A servo's gear deck holds motor, gear pins and output bearing in line; 10,000 a year. From the centre of the aluminium frame's top face, on which it sits, the 16 mm motor at y -10.7 reaches up to z 5, with a 4 mm nose and two M1.6 screws 5.7 mm from its axis; 1.5 mm pins stand at (-3.14, -13.72), (1.71, -7.23) and (0, 0.5), their gears starting at z 6.8, 7.05 and 1.65; and the 17.2 mm output gear at y 10.7, z 1.7 to 7, runs on a bearing of 6 mm bore, 2.5 wide, loaded with 180 N. The cover leaves 18.4 x 39.4 mm inside and bears at z 1.6 with corner bosses of 1.6 mm radius round 1.6 mm screws at (±7.5, ±18), the frame's bay runs from y -1.3 to 18.9, 16.8 mm wide between y 2.6 and 15.8 and 10.4 mm wide beyond, and a potentiometer seats at z -2.9 under the output, its 4 mm neck passing up, with screws at x ±6.6.

Every gear centre depends on this piece, so I make it one moulding, in PA6-GF30, with the pin holes, the bearing post and the seat of the motor's nose formed by the same half of the mould.

The floor is low, at z 0.9, for the output gear. Round the motor a boss 18.2 mm across rises to z 7 and leaves 2 mm over the motor's face for the countersunk screws. Its wall is about 1 mm, and 0.7 mm at the two scallops that clear the cover's screw bosses. Toward the end wall and toward the pin at y 0.5 less than that would remain, so it opens in two windows there.

The bearing sits on a hollow post 6.06 mm across. With 180 N acting 1.25 mm above its shoulder, the bending stress is 225 / 17.7 = 13 MPa. Crossed ribs 1.2 mm thick and 2.5 deep stiffen the floor beneath it. The pin at y 0.5 gets a socket that reaches below the floor, for length of grip. Lips on the underside push into the frame's bay.

CAD program (CadQuery, mm):

```python
"""Gear deck. The frame's top face, z 0 in the brief, is at z = 13.5 here; x and y are the same."""

import cadquery as cq
from math import acos, atan2, cos, degrees, dist, radians, sin, tan

CASE_W = 20
CASE_L = 41
MIDDLE_TOP = 13.5
SKIRT = 0.8  # thickness of the lips
EDGE = 0.2  # rounding of the pads' top edges, and lead-in of the pin holes
MOUTH = 0.3  # lead-in of seats, sockets and spigots
DRAFT, BORE_DRAFT = 1, 0.5
PUSH = 0.02  # interference of the side lips in the frame's bay, a side
SCREW_X, SCREW_Y = 7.5, 18
CORNERS = [(sx * SCREW_X, sy * SCREW_Y) for sx in (1, -1) for sy in (1, -1)]
SMALL_HOLE = 1.8  # clears a 1.6 screw
BAY_W = 16.8
BAY_Y1 = 18.9
DECK_W, DECK_L, DECK_R = 18.3, 39.3, 1.4
DECK_TOP, PAD_TOP, BOSS_TOP = 14.4, 15.1, 20.5
BOSS_D = 18.2  # at its root
BOSS_EDGE, BOSS_BLEND = 0.3, 0.6
FLAT_Y, FLAT_DRAFT = -18.8, 2  # the boss's flat toward the end wall, at pad height
BROW_Y, BROW_Z = -17.9, 19.9  # slope over the window
WINDOW_W, WINDOW_TOP, WINDOW_Y = 7.4, 19.4, -17.3
INNER_WINDOW_W, INNER_WINDOW_Y = 3.4, -1.4
SCALLOP_R = 1.7
DECK_HOLE, DECK_HOLE_MOUTH = 1.8, 2.1  # narrower under the mouth, so that the corners fill
MOTOR_PAD_Y = -13.6
OUTPUT_PAD_X, OUTPUT_PAD_Y, OUTPUT_ROOM_R = 3.4, 13.8, 8.95
KEY_W, KEY_L = 1.1, 3.6
RIB_W, RIB_H = 0.8, 0.4
COLLAR_D, COLLAR_TOP, PINION_ROOM_D, PINION_ROOM_Z = 7, 17.5, 5.3, 14.8
WHEEL_ROOM_D, WHEEL_ROOM_Z = 7.1, 20
THRUST_D = 2.8
WEB_W, WEB_H = 1.2, 2.5  # ribs that take the bearing post's bending
PIN_BOSS_D, PIN_BOSS_Z = 3.2, 10.3
POST_HOLE, POST_SHOULDER_D, POST_H, POST_FOOT_D = 4, 7, 2.4, 6
POST_PRESS = 0.06  # in the lower bearing: 0.01 to 0.11 as moulded
SEAT_PLAY, NOSE_PLAY = 0.04, 0.02  # round the motor's can, and round its nose, which centres it
LIP_H, LIP_Y0, LIP_Y1, END_LIP_W = 1.2, 5, 13, 5
POT_BOSS_D, POT_PILOT = 3.4, 1.3


class Gear:
    def __init__(self, module, teeth, shift, tip, backlash, pressure=20):
        self.module = module
        self.teeth = teeth
        self.shift = shift
        self.tip = tip
        self.backlash = backlash  # off its teeth
        self.pressure = pressure


FAST_LASH, MIDDLE_LASH, LAST_LASH = 0.025, 0.025, 0.03
MOTOR_PINION = Gear(0.3, 8, 0.45, 3.2, FAST_LASH)
WHEEL_1 = Gear(0.3, 21, -0.45, 6.62, FAST_LASH)
PINION_1, WHEEL_A = Gear(0.3, 14, 0.15, 4.85, FAST_LASH), Gear(0.3, 40, -0.15, 12.5, FAST_LASH)
PINION_A, WHEEL_B = Gear(0.3, 11, 0.4, 4.05, MIDDLE_LASH), Gear(0.3, 41, 0, 12.9, MIDDLE_LASH)
PINION_B, OUTPUT = Gear(0.4, 9, 0.45, 4.6, LAST_LASH), Gear(0.4, 42, -0.45, 17.2, LAST_LASH)


def inv(angle):
    return tan(angle) - angle


def centres(a, b):
    """Working centre distance of two shifted spur gears."""
    alpha, teeth = radians(a.pressure), a.teeth + b.teeth
    goal, working = inv(alpha) + 2 * tan(alpha) * (a.shift + b.shift) / teeth, alpha
    for _ in range(8):
        working -= (inv(working) - goal) / tan(working) ** 2
    return a.module * teeth / 2 * cos(alpha) / cos(working)


def polar(origin, radius, angle):
    return (origin[0] + radius * cos(radians(angle)), origin[1] + radius * sin(radians(angle)))


def bearing_to(a, b):
    return degrees(atan2(b[1] - a[1], b[0] - a[0]))


AXIS_Y = 10.7
FOLD = 12.5  # shaft A stands off the centre line by this angle, seen from shaft B
AT_OUT, AT_MOTOR = (0, AXIS_Y), (0, -AXIS_Y)
AT_B = polar(AT_OUT, centres(OUTPUT, PINION_B), 270)
AT_A = polar(AT_B, centres(WHEEL_B, PINION_A), 270 + FOLD)
_a, _b, _c = centres(WHEEL_A, PINION_1), dist(AT_A, AT_MOTOR), centres(WHEEL_1, MOTOR_PINION)
AT_1 = polar(AT_A, _a, bearing_to(AT_A, AT_MOTOR) - degrees(acos((_a**2 + _b**2 - _c**2) / (2 * _a * _b))))
GEAR_BORE = 1.5
LONG_PIN_Z = 11.2
FLOAT = 0.05
WHEEL_1_Z = 20.3
OUT_Z = 15.2
BEARING_BORE = 6
BEARING_W = 2.5
MOTOR_D = 16  # the stock size under 17, which leaves the boss a wall that fills
MOTOR_FACE_Z = 18.5
NOSE_D = 4
MOTOR_SCREW_R, MOTOR_SCREW_ANGLE = 5.7, -39
MOTOR_SCREW_HEAD = 3
MOTOR_SCREWS = [polar((0, 0), MOTOR_SCREW_R, MOTOR_SCREW_ANGLE + a) for a in (0, 180)]
POT_Z = 10.6
POT_EAR_X = 6.6


def disc(at, d, z, h, taper=0):
    """Round boss or bore of diameter d at z, running up (h > 0) or down; it narrows with taper > 0."""
    if taper == 0:
        return cq.Workplane("XY", origin=(*at, z)).circle(d / 2).extrude(h)
    end = d / 2 - abs(h) * tan(radians(taper))
    return cq.Workplane(obj=cq.Solid.makeCone(d / 2, end, abs(h), cq.Vector(*at, z), cq.Vector(0, 0, h)))


def funnel(at, d, z, way, lead=MOUTH, angle=45):
    """Lead-in of a bore that runs from z upward (way 1) or downward (way -1)."""
    height = (lead + 0.05) / tan(radians(angle))
    return cq.Workplane(
        obj=cq.Solid.makeCone(d / 2 + lead, d / 2 - 0.05, height, cq.Vector(*at, z), cq.Vector(0, 0, way))
    )


def panel(x0, x1, y0, y1, z, h, taper=0):
    """Rectangular block from z, running up (h > 0) or down; it narrows with taper > 0."""
    width, length = abs(x1 - x0), abs(y1 - y0)
    base = cq.Workplane("XY", origin=((x0 + x1) / 2, (y0 + y1) / 2, z)).rect(width, length)
    if taper == 0:
        return base.extrude(h)
    slope = 2 * abs(h) * tan(radians(taper))
    return base.workplane(offset=h).rect(width - slope, length - slope).loft(ruled=True)


def motor_seat():
    """The room in the deck's boss; it breaks out toward the end wall and toward pinion B."""
    depth = MIDDLE_TOP - MOTOR_FACE_Z
    return (
        disc(AT_MOTOR, MOTOR_D + SEAT_PLAY, MOTOR_FACE_Z, depth, -BORE_DRAFT)
        .union(panel(-WINDOW_W / 2, WINDOW_W / 2, FLAT_Y - 0.05, -AXIS_Y, MOTOR_FACE_Z, depth, -BORE_DRAFT))
        .union(panel(-WINDOW_W / 2, WINDOW_W / 2, FLAT_Y - 0.05, WINDOW_Y, MOTOR_FACE_Z, WINDOW_TOP - MOTOR_FACE_Z, BORE_DRAFT))
        .union(panel(-INNER_WINDOW_W / 2, INNER_WINDOW_W / 2, -AXIS_Y, INNER_WINDOW_Y, MOTOR_FACE_Z, depth, -BORE_DRAFT))
        .union(funnel(AT_MOTOR, NOSE_D + NOSE_PLAY, MOTOR_FACE_Z, 1))
    )


w, l = DECK_W / 2, DECK_L / 2
pad_h, boss_h = PAD_TOP - MIDDLE_TOP, BOSS_TOP - MIDDLE_TOP

root, tip = BOSS_D / 2, BOSS_D / 2 - (BOSS_TOP - DECK_TOP) * tan(radians(BORE_DRAFT))
section = (
    cq.Sketch()
    .polygon([
        (0, MIDDLE_TOP), (root + 1, MIDDLE_TOP), (root + 1, DECK_TOP), (root, DECK_TOP),
        (tip, BOSS_TOP), (0, BOSS_TOP), (0, MIDDLE_TOP),
    ])
    .vertices(cq.selectors.NearestToPointSelector((root, DECK_TOP, 0)))
    .fillet(BOSS_BLEND)
    .reset()
    .vertices(cq.selectors.NearestToPointSelector((tip, BOSS_TOP, 0)))
    .chamfer(BOSS_EDGE)
    .reset()
)
brow = (
    cq.Workplane("YZ")
    .polyline([(BROW_Y, BOSS_TOP), (-l, BOSS_TOP), (-l, BROW_Z), (FLAT_Y, BROW_Z)])
    .close()
    .extrude(w, both=True)
)
boss = (
    cq.Workplane("XZ", origin=(*AT_MOTOR, 0))
    .placeSketch(section)
    .revolve(360, (0, 0, 0), (0, 1, 0))
    .intersect(panel(-w, w, -l, l, MIDDLE_TOP, boss_h + 1, BORE_DRAFT))
    .cut(brow)
    .cut(panel(-w, w, -CASE_L, FLAT_Y, PAD_TOP, boss_h, -FLAT_DRAFT))
    .cut(panel(-w, w, -CASE_L, FLAT_Y, PAD_TOP, -pad_h))
)
for corner in CORNERS[1::2]:  # scallops for the cover's screw bosses
    boss = boss.cut(disc(corner, 2 * SCALLOP_R, PAD_TOP, boss_h, -BORE_DRAFT))
boss = (
    boss.union(disc(AT_B, COLLAR_D, MIDDLE_TOP, COLLAR_TOP - MIDDLE_TOP, DRAFT))
    .cut(disc(AT_OUT, 2 * OUTPUT_ROOM_R, MIDDLE_TOP, boss_h, -DRAFT))
    .cut(disc(AT_B, PINION_ROOM_D, PINION_ROOM_Z, boss_h, -BORE_DRAFT))
)

# the floor between the corner pads and the side keys
floor_room = (
    panel(-CASE_W, CASE_W, MOTOR_PAD_Y, OUTPUT_PAD_Y, DECK_TOP, pad_h)
    .union(panel(-OUTPUT_PAD_X, OUTPUT_PAD_X, AXIS_Y, CASE_L, DECK_TOP, pad_h))
    .union(disc(AT_OUT, 2 * OUTPUT_ROOM_R, DECK_TOP, pad_h))
)
for side in (1, -1):
    floor_room = floor_room.cut(
        panel(side * (w - KEY_W), side * CASE_W, AT_B[1] - KEY_L / 2, AT_B[1] + KEY_L / 2, DECK_TOP, pad_h)
    )
pads = (
    cq.Workplane("XY", origin=(0, 0, MIDDLE_TOP))
    .placeSketch(cq.Sketch().rect(DECK_W, DECK_L).vertices().fillet(DECK_R))
    .extrude(pad_h, taper=BORE_DRAFT)
    .faces(">Z")
    .edges()
    .fillet(EDGE)
    .cut(floor_room)
)

deck = pads.union(boss).union(
    panel(KEY_W / 2 - w, w - KEY_W / 2, AT_B[1] - RIB_W / 2, AT_B[1] + RIB_W / 2, DECK_TOP, RIB_H)
)

# Post for the lower bearing, and thrust pad of gear B
post = disc(AT_OUT, BEARING_BORE + POST_PRESS, OUT_Z, POST_H).faces(">Z").edges().chamfer(MOUTH)
deck = (
    deck.union(disc(AT_OUT, POST_SHOULDER_D, DECK_TOP, OUT_Z - DECK_TOP))
    .union(post)
    .union(disc(AT_B, THRUST_D, DECK_TOP, PAD_TOP - DECK_TOP))
)

# Underside: lips into the frame's bay, seats for the potentiometer, socket of pin B
for side, outer in ((1, ">X"), (-1, "<X")):
    lip = panel(side * (BAY_W / 2 - SKIRT), side * (BAY_W / 2 + PUSH), LIP_Y0, LIP_Y1, MIDDLE_TOP, -LIP_H)
    deck = deck.union(lip.edges("<Z and " + outer).chamfer(MOUTH))
end_lip = panel(-END_LIP_W / 2, END_LIP_W / 2, BAY_Y1 - SKIRT, BAY_Y1, MIDDLE_TOP, -LIP_H)
deck = deck.union(end_lip.edges("<Z and >Y").chamfer(MOUTH))
for side in (1, -1):
    deck = deck.union(disc((side * POT_EAR_X, AXIS_Y), POT_BOSS_D, MIDDLE_TOP, POT_Z - MIDDLE_TOP, DRAFT))
deck = (
    deck.union(disc(AT_OUT, POST_FOOT_D, MIDDLE_TOP, POT_Z - MIDDLE_TOP, DRAFT))
    .union(disc(AT_B, PIN_BOSS_D, MIDDLE_TOP, PIN_BOSS_Z - MIDDLE_TOP, DRAFT))
    .union(panel(SKIRT / 2 - BAY_W / 2, BAY_W / 2 - SKIRT / 2, AXIS_Y - WEB_W / 2, AXIS_Y + WEB_W / 2, MIDDLE_TOP, -WEB_H, BORE_DRAFT))
    .union(panel(-WEB_W / 2, WEB_W / 2, AT_B[1], BAY_Y1 - SKIRT / 2, MIDDLE_TOP, -WEB_H, BORE_DRAFT))
)

# Motor seat and its two windows
deck = deck.cut(motor_seat()).cut(disc(AT_MOTOR, NOSE_D + NOSE_PLAY, MOTOR_FACE_Z, boss_h, -BORE_DRAFT))

# Pocket and thrust pad of gear 1
deck = deck.cut(disc(AT_1, WHEEL_ROOM_D, WHEEL_ROOM_Z, boss_h)).union(
    disc(AT_1, THRUST_D, WHEEL_ROOM_Z, WHEEL_1_Z - FLOAT - WHEEL_ROOM_Z)
)

# Holes; those of the pins stand in one half of the mould with the post and the seat of the motor's nose
for at, floor, top in ((AT_1, MOTOR_FACE_Z, WHEEL_1_Z - FLOAT), (AT_A, MOTOR_FACE_Z, BOSS_TOP), (AT_B, LONG_PIN_Z, PAD_TOP)):
    deck = deck.cut(disc(at, GEAR_BORE, floor, top - floor)).cut(funnel(at, GEAR_BORE, top, -1, EDGE))
deck = deck.cut(disc(AT_OUT, POST_HOLE, OUT_Z + BEARING_W, -boss_h - 1, -BORE_DRAFT))
for side in (1, -1):
    deck = deck.cut(disc((side * POT_EAR_X, AXIS_Y), POT_PILOT, POT_Z, PAD_TOP - POT_Z))
for corner in CORNERS:
    deck = deck.cut(disc(corner, DECK_HOLE, PAD_TOP, -pad_h)).cut(
        funnel(corner, DECK_HOLE, PAD_TOP, -1, (DECK_HOLE_MOUTH - DECK_HOLE) / 2, 20)
    )
deck = (
    deck.copyWorkplane(cq.Workplane("XY", origin=(*AT_MOTOR, BOSS_TOP)))
    .pushPoints(MOTOR_SCREWS)
    .cskHole(SMALL_HOLE, MOTOR_SCREW_HEAD, 90, depth=BOSS_TOP - MOTOR_FACE_Z)
)

result = deck
```
